A demolition machine's turret needs at least 50 kg of extra counterweight in each rear corner of its hood, as far back as it will go. Taking the front face of the rear weight plate and the turret's centre plane as datums, the corner is bounded by a floor opening that ends 119 mm from the centre plane, by a slanted hood wall that is 267 mm out at the rear plate and runs outward going forward, by electrical and valve gear from 111 mm in front of the plate, and by a sloping roof about 600 mm above the floor at its outer side. It must be fixed for good against the breaker's shaking; 80 are needed a year.

Weight is all that is wanted here, so the cheapest dense shape wins: a plain block of S235, sawn from 140 × 100 mm bar and not machined. Steel can be welded straight to the floor and to the rear plate, which lead or concrete could not.

The block is 140 mm wide, 100 mm deep and 500 mm high, and weighs 0.14 × 0.10 × 0.50 × 7,850 = 55 kg.

Set from 122 to 262 mm off the centre plane, it passes the floor opening by 3 mm and is 5 mm short of the slanted wall at its rear corner. The 100 mm depth leaves at least 11 mm to the gear in front. Standing it upright keeps all the mass against the rear plate, where it has the longest lever. The roof still clears it by about 100 mm.

The model, in CadQuery:

```python
"""Side weight. Counterweight in each rear corner of the hood.
X runs across the machine from the block's own middle, which stands 192 mm off the turret's centre plane; Y runs up from the floor, and Z forward from the front face of the rear plate."""

import cadquery as cq

SIDE_WEIGHT = (140, 500, 100)

width, height, thickness = SIDE_WEIGHT
result = cq.Workplane("XY").box(width, height, thickness, centered=(True, False, False))
```
